This lid, 12,000 a year, closes the head of a twin motor connector to IP54 and comes off for service. The head's rim is the datum for height and its swivel axis for length: two barrels 15.2 mm across lie with their axes in the rim's plane, 19 mm apart, and end 31 mm in front of the swivel axis; the head's front is at 35.5 mm, its sides taper at 27° each into a tail of 13 mm radius about the swivel axis, and its lobes are 9.7 mm in radius about the barrels. An M4 screw enters a boss 7.8 mm across and 5.5 mm high, 12.3 mm in front of the swivel axis; its head is 7.4 mm across and 2.4 mm high. Behind each barrel sits a contact insert, 10.8 mm across with a 12.2 mm flange 1.5 mm thick, which must not slip back when a plug is pushed in. A soft 1 mm gasket, working at 0.8 mm, seals the rim.

Small walls and fine detail, used as cast, suggest die-cast zinc, nickel-plated. The lid continues the head's two 9.7 mm lobes with a 1.5 mm wall and 2° of draft, and all its inside opens downward.

One M4 screw holds it. A flat pad 9.5 mm above the rim carries a recess 8.4 mm wide and 2.6 mm deep, so the screw's head lies 0.2 mm below the surface. Underneath, a 0.8 mm deep socket fits over the head's boss and locates the lid. The lid's own 11 mm boss round the screw reaches 17.8 mm in front of the swivel axis, so the pad's front edge lies at 17.9 mm and its sloping face covers the boss by 0.27 mm. With the edge at 16.9 mm the boss would break out of the pad's front by 0.7 mm and overhang there by 0.14 mm, which would lock the lid in the upper die.

At the front, saddles of 15.3 mm diameter close over the barrels. Just behind the inserts' flanges stand ribs with 11.1 mm openings. The 12.2 mm flanges cannot pass them, so plugging force goes into the lid.

A rebate 0.8 mm high inside a 0.7 mm rim takes the gasket; the rim meets metal and limits the squeeze. The screw's hole opens inside the gasket, though, and metal on metal alone is no seal for IP54 under a recess that holds water. So a ring of silicone sealant goes under the screw's head, and is renewed each time the lid has been off. It is a neutral-curing one, as the acid from the common kind attacks zinc. Three fine grooves run along each lobe, with a round mark over each barrel.

The model, in build123d:

```python
"""Connector lid. The swivel axis is x = y = 0, with the front toward -x; z = 0 lies 12.3 mm below the head's rim."""

import math
from build123d import *

HEAD_AXIS = 12.3
HEAD_FRONT = -35.5
HEAD_TAIL_R = 13
HEAD_TAPER = 27
LOBE_R, BARREL_PITCH, VALLEY_R = 9.7, 19, 3
SHELL, SHELL_DRAFT = 1.5, 2
BARREL_D = 15.2
BARREL_END = -31
LID_TOP, LID_PAD_W, LID_PAD_FRONT, LID_PAD_R, LID_BLEND = 21.8, 12.4, -17.9, 20, 0.4  # the pad's front covers the screw's boss
LID_SCREW_AT, LID_RECESS_D, LID_RECESS_DEPTH = -12.3, 8.4, 2.6
LID_BOSS_D, LID_SOCKET_DEPTH, HEAD_BOSS_D, HEAD_BOSS_TOP = 11, 0.8, 7.8, 17.8
LID_RIM = 0.7
LID_SEAL_FRONT = -34
LID_SEAL_W = 0.9
LID_SEAL_SQUEEZED = 0.8
LID_GROOVES, LID_GROOVE_DEPTH = [(44, -8.5), (59, -11.5), (74, -14.5)], 0.25  # angle from the crown, where it ends
LID_MARK_AT, LID_MARK_D, LID_MARK_DEPTH = -32.7, 4.2, 0.35
INSERT_D = 10.8
INSERT_FLANGE_T = 1.5
SCREW = {2: (0.4, 3.8, 2, 1.5, 2.3), 2.5: (0.45, 4.5, 2.5, 2, 2.8), 3: (0.5, 5.5, 3, 2.5, 3.2), 4: (0.7, 7.4, 2.4, 3.9, 4.3)}
UP = (Align.CENTER, Align.CENTER, Align.MIN)


def polar(r, angle):
    return r * math.cos(math.radians(angle)), r * math.sin(math.radians(angle))


def slope(angle):
    return math.tan(math.radians(angle))


BARRELS = (-BARREL_PITCH / 2, BARREL_PITCH / 2)  # power, feedback


def head_plan(inset, front):
    """The head from above: straight sides that taper into a round tail about the swivel."""
    r, half = HEAD_TAIL_R - inset, BARREL_PITCH / 2 + LOBE_R + 2
    x, y = polar(r, 90 - HEAD_TAPER)
    shoulder = x - (half - y) / slope(HEAD_TAPER)
    with BuildSketch(Plane.XY.offset(HEAD_AXIS)) as plan:
        with BuildLine():
            Polyline((x, y), (shoulder, half), (front, half), (front, -half), (shoulder, -half), (x, -y))
            ThreePointArc((x, -y), (r, 0), (x, y))
        make_face()
    return plan.sketch


def lobes(inset):
    """The head from the front: two round lobes with a valley between them."""
    with BuildSketch(Plane.YZ.offset(HEAD_FRONT - 1)) as section:
        with Locations((0, HEAD_AXIS)):
            with Locations(*[(y, 0) for y in BARRELS]):
                Circle(LOBE_R - inset)
            reach = LOBE_R + VALLEY_R
            rise = math.sqrt(reach**2 - BARRELS[1] ** 2)
            Rectangle(BARREL_PITCH * (VALLEY_R + inset) / reach, 2 * rise * (LOBE_R - inset) / reach)
            with Locations((0, rise), (0, -rise)):
                Circle(VALLEY_R + inset, mode=Mode.SUBTRACT)
    return section.sketch


def lid_body(inset, front):
    """The lid with its flat pad; with an inset, the room in it."""
    with BuildPart() as pad:
        with BuildSketch(Plane.XY.offset(LID_TOP - inset)):
            with Locations((LID_PAD_FRONT + LID_PAD_R, 0)):
                Circle(LID_PAD_R - inset)
            Rectangle(4 * LID_PAD_R, LID_PAD_W, mode=Mode.INTERSECT)
        extrude(amount=LID_TOP - inset - HEAD_AXIS, dir=(0, 0, -1), taper=-12)
        fillet(pad.faces().sort_by(Axis.Z)[-1].edges(), LID_BLEND)
    with BuildPart() as body:
        extrude(lobes(inset), amount=HEAD_TAIL_R - HEAD_FRONT + 2)
        add(pad.part)
        extrude(head_plan(inset, front), amount=LOBE_R + 1, dir=(0, 0, 1), taper=SHELL_DRAFT, mode=Mode.INTERSECT)
        if not inset:  # a blend along the upper edge of the tail
            walls = [f for f in body.faces() if 0 < f.normal_at().Z < 2 * slope(SHELL_DRAFT) and f.center().X > LID_SCREW_AT]
            fillet([e for f in walls for e in f.edges() if e.center().Z > HEAD_AXIS + 0.6 * LOBE_R], LID_BLEND)
    return body.part


def lid_groove(angle, end):
    """A fine step along the far lobe, open upward so that it leaves the die."""
    y, z = polar(LOBE_R - LID_GROOVE_DEPTH, 90 - angle)
    with BuildPart() as groove:
        with BuildSketch(Plane.YZ.offset(HEAD_FRONT + 1)):
            with Locations((BARRELS[1] + y, HEAD_AXIS + z)):
                Polygon((0, 0), (2, -0.1), (2, 2), (-0.1, 2), align=None)
        extrude(amount=end - HEAD_FRONT - 1)
    return groove.part


def seal_bed(inset, low, high, wide):
    """All that lies inside the lid's rim between two heights over the parting, with an arch this wide over each barrel."""
    front = LID_SEAL_FRONT + inset - LID_RIM
    with BuildPart() as bed:
        extrude(head_plan(inset, front).translate((0, 0, low)), amount=high - low, dir=(0, 0, 1))
        Box(200, BARREL_PITCH + 2 * (LOBE_R - inset), 200, mode=Mode.INTERSECT)
        if wide:
            with BuildSketch(Plane.YZ.offset(front)):
                with Locations(*[(y, HEAD_AXIS) for y in BARRELS]):
                    Circle(BARREL_D / 2 + high)
            extrude(amount=wide)
            split(bisect_by=Plane.XY.offset(HEAD_AXIS + low), keep=Keep.TOP)
    return bed.part


rib = BARREL_END + INSERT_FLANGE_T + 0.2
grooves = [lid_groove(*groove) for groove in LID_GROOVES]
with BuildPart() as lid:
    add(lid_body(0, HEAD_FRONT))
    add(lid_body(SHELL, rib + SHELL), mode=Mode.SUBTRACT)
    add(seal_bed(LID_RIM, 0, LID_SEAL_SQUEEZED, 1.5 * LID_SEAL_W), mode=Mode.SUBTRACT)
    with BuildPart(mode=Mode.SUBTRACT):  # saddles over the barrels, and the ribs that hold the inserts
        with BuildSketch(Plane.YZ.offset(HEAD_FRONT - 1)):
            with Locations(*[(y, HEAD_AXIS) for y in BARRELS]):
                Circle(BARREL_D / 2 + 0.05)
        extrude(amount=rib - HEAD_FRONT + 2)
        split(bisect_by=Plane((rib, 0, HEAD_AXIS), z_dir=(1, 0, slope(1))), keep=Keep.BOTTOM)
        with BuildSketch(Plane.YZ.offset(rib - 1)):
            with Locations(*[(y, HEAD_AXIS) for y in BARRELS]):
                Circle(INSERT_D / 2 + 0.15)
        extrude(amount=SHELL + 2)
    with Locations((LID_SCREW_AT, 0, HEAD_BOSS_TOP - LID_SOCKET_DEPTH)):
        Cone(LID_BOSS_D / 2 - 0.2, LID_BOSS_D / 2, LID_TOP - HEAD_BOSS_TOP, align=UP)
        Cone(HEAD_BOSS_D / 2 + 0.3, HEAD_BOSS_D / 2 + 0.08, LID_SOCKET_DEPTH, align=UP, mode=Mode.SUBTRACT)
        Cylinder(SCREW[4][4] / 2, LOBE_R, align=UP, mode=Mode.SUBTRACT)
    with Locations((LID_SCREW_AT, 0, HEAD_AXIS)):  # lets the head's boss past the valley
        Cone(HEAD_BOSS_D / 2 + 0.6, HEAD_BOSS_D / 2 + 0.3, HEAD_BOSS_TOP - LID_SOCKET_DEPTH - HEAD_AXIS, align=UP, mode=Mode.SUBTRACT)
    with Locations((LID_SCREW_AT, 0, LID_TOP - LID_RECESS_DEPTH)):  # the screw's head sits here on a ring of sealant
        Cone(LID_RECESS_D / 2 - 0.15, LID_RECESS_D / 2, LID_RECESS_DEPTH, align=UP, mode=Mode.SUBTRACT)
    with Locations(*[(LID_MARK_AT, y, HEAD_AXIS + LOBE_R - LID_MARK_DEPTH) for y in BARRELS]):
        Cone(LID_MARK_D / 2 - 0.3, LID_MARK_D / 2 + 0.3, 2 * LID_MARK_DEPTH, align=UP, mode=Mode.SUBTRACT)
    add(grooves + [groove.mirror(Plane.XZ) for groove in grooves], mode=Mode.SUBTRACT)

result = lid.part
```
